The underside of a small aircraft's tailplane, in one piece from fin to fin. Distances run back from the leading edge at the centre, and out from the centreline, in mm.

1. Half span 465; chord 207 at the centre and 183 at the ends, with a straight trailing edge. Symmetrical section, 10% thick. Chord and section are measured on the inside of the skin. It meets the upper skin on the middle plane.
2. Foam and ribs back it from 61 outwards. Further in, it is bonded to a rib on the centreline and to one on each side, from 40 to 46 out, which holds a servo.
3. An elevator on each side, from 46 to 445 out, hinged at 163 back inboard and 167 outboard.
4. Each elevator's horn, rod and servo arm move below the surface, from 46.5 to 52.5 out, and reach 66 ahead of the hinge.
5. The tailplane stands on two feet of 12 × 30, at 53 and 125 back.
6. Two servos, each 44 long over its ears, must come out from below, between 78 and 123 back.
7. Outdoors, painted; 40 a year.

The shell is only about 11 mm deep, so it forms easily over a raised tool. I use 0.8 mm ABS. Mass at the tail costs balance, and the foam carries the skin over most of its area. A router cuts the openings.

Each elevator's cut-out runs out through the trailing edge. At its inner end it continues as an 8 mm slot, 74 mm ahead of the hinge, which clears the moving arm by 8 mm.

The front foot passes a hole of 13 × 31 mm, with 0.5 mm all round. The rear foot falls inside the area where the servos come out, so one opening serves both: 56 × 76 mm, from 75.5 to 131.5 back, to be closed by a separate cover. It ends 38 mm from the centreline and leaves an 8 mm strip of skin beside each slot. That strip is the weak spot until the servo's rib is bonded onto it. The cover adds little strength, as it sits in silicone and peels off to let the servos out.

The model, in CadQuery:

```python
"""Tail lower skin."""

import cadquery as cq

SPLIT = 0.09
HALF_THICKNESS = (0, 1.19, 2.29, 3.26, 4.04, 4.64, 4.96, 4.98, 4.68, 4, 2.96, 1.58, 0)
SPAN, ROOT, TIP, SWEEP = 465, 207, 183, 24
WALL = 0.8
HINGE = 0.785
FLAP = (46, 445)
SERVO = 55
GAP = 0.5
TAIL_HATCH = ((-131.5, -75.5), 38)
TAIL_SCREWS = (-53, -125)
TAIL_FOOT = (6, 15)


def chord_at(y):
    """Nose and chord of the panel at y."""
    return -SWEEP * y / SPAN, ROOT + (TIP - ROOT) * y / SPAN


def half_thickness_at(share):
    """Half thickness in percent at a share of the chord, on a curve that passes through all heights and never overshoots."""
    last = len(HALF_THICKNESS) - 1
    k = min(int(share ** 0.5 * last), last - 1)
    t = share ** 0.5 * last - k

    def rate(i):
        return HALF_THICKNESS[i + 1] - HALF_THICKNESS[i]

    def slope(i):
        p, q = rate(max(i - 1, 0)), rate(min(i, last - 1))
        return 2 * p * q / (p + q) if p * q > 0 else 0

    a, b, p, q = HALF_THICKNESS[k], HALF_THICKNESS[k + 1], slope(k), slope(k + 1)
    return (1 + 2 * t) * (1 - t) ** 2 * a + t * (1 - t) ** 2 * p + t * t * (3 - 2 * t) * b + t * t * (t - 1) * q


def foil_points(y, out):
    """The lower face from nose to tail as (x, z), moved outward from the inside of the skin."""
    nose, chord = chord_at(y)
    last = len(HALF_THICKNESS) - 1
    spots = [cq.Vector(nose - chord * (k / last) ** 2, -chord * h / 100) for k, h in enumerate(HALF_THICKNESS)]
    runs = [cq.Vector(0, -1), *(b - a for a, b in zip(spots, spots[2:])), spots[-1] - spots[-2]]
    return [p + cq.Vector(-run.y, run.x).normalized() * out for p, run in zip(spots, runs)]


def foil_ends(spots):
    """Tangents of an aerofoil's face; it leaves the nose upright."""
    return [
        cq.Vector(0, (spots[1] - spots[0]).y * 0.9),
        (spots[-1] - spots[-2]) * 1.5 - (spots[-2] - spots[-3]) * 0.5,
    ]


def panel_section(y):
    """The skin's section at y, on either side of the root."""
    inner, outer = foil_points(abs(y), 0), foil_points(abs(y), WALL)
    tail = inner[-1] - cq.Vector(WALL, 0)
    crown = inner[-1] + (outer[-1] + tail - inner[-1] * 2).normalized() * WALL
    start, end = foil_ends(inner)
    # even parameters keep lofts through such curves light
    even = list(range(len(inner)))
    return (
        cq.Workplane("XZ", origin=(0, y, 0))
        .spline(outer, tangents=foil_ends(outer), parameters=even, scale=False)
        .threePointArc(crown, tail)
        .lineTo(inner[-1].x, inner[-1].y)
        .spline(inner[::-1], tangents=[end * -1, start * -1], parameters=even, scale=False)
        .close()
        .val()
    )


def mid_point(y, share):
    nose, chord = chord_at(y)
    return cq.Vector(nose - share * chord, y, 0)


def flap_cutout():
    """The gap in the skin for the control surface, with the way for horn, pushrod and servo arm."""
    # hinge frame: x forward, y outboard along the hinge
    ends, tails = ([mid_point(y, share) for y in FLAP] for share in (HINGE, 1))
    along = (ends[1] - ends[0]).normalized()
    up = cq.Vector(0, 0, 1)
    hinge = cq.Plane(origin=ends[0], xDir=along.cross(up), normal=up)
    length = round((ends[1] - ends[0]).Length)

    # inside chord and nose radius at both ends
    a, b = (hinge.toLocalCoords(p) for p in tails)
    chords = [-(a.x + (b.x - a.x) * (y - a.y) / (b.y - a.y)) for y in (0, length)]
    radii = [c * half_thickness_at(HINGE) / 100 / (1 - HINGE) * 0.98 for c in chords]

    r = 1.6
    nose, far = [0.6 * (radius + WALL) for radius in radii], -chords[0] - 12
    front, width = SERVO + 19, GAP + 7.5
    cutout = (
        cq.Workplane("XY")
        .polyline([(far, 0), (front, 0), (front, width), (nose[0], width), (nose[1], length), (far, length)])
        .close()
        .extrude(60, both=True)
        .edges("|Z and >X")
        .fillet(r)
        .edges("|Z")
        .edges(">Y")
        .edges(">X")
        .fillet(r)
    )
    return cq.Workplane(obj=cutout.val().moved(cq.Location(hinge)))


def rectangle(x, y, r):
    """A cutter between two x limits and from -y to y; r rounds its upright corners."""
    return (
        cq.Workplane("XY", origin=((x[0] + x[1]) / 2, 0, 0))
        .box(x[1] - x[0], 2 * y, 120)
        .edges("|Z")
        .fillet(r)
    )


def tail_foot(x, play=0):
    """The plan of a foot by which the tailplane stands on its saddle."""
    return rectangle((x - TAIL_FOOT[0] - play, x + TAIL_FOOT[0] + play), TAIL_FOOT[1] + play, 2 + play)


ys = (SPLIT - SPAN, 0, SPAN - SPLIT)
flap_opening = flap_cutout()

skin = (
    cq.Workplane(obj=cq.Solid.makeLoft([panel_section(y) for y in ys], True))
    .cut(cq.Workplane("XY", origin=(0, 0, -SPLIT)).box(1000, 1000, 10 + SPLIT, centered=(True, True, False)))
    .cut(flap_opening)
    .cut(flap_opening.mirror("XZ"))
    .cut(tail_foot(TAIL_SCREWS[0], 0.5))
    .cut(rectangle(*TAIL_HATCH, 4))
)

result = skin
```
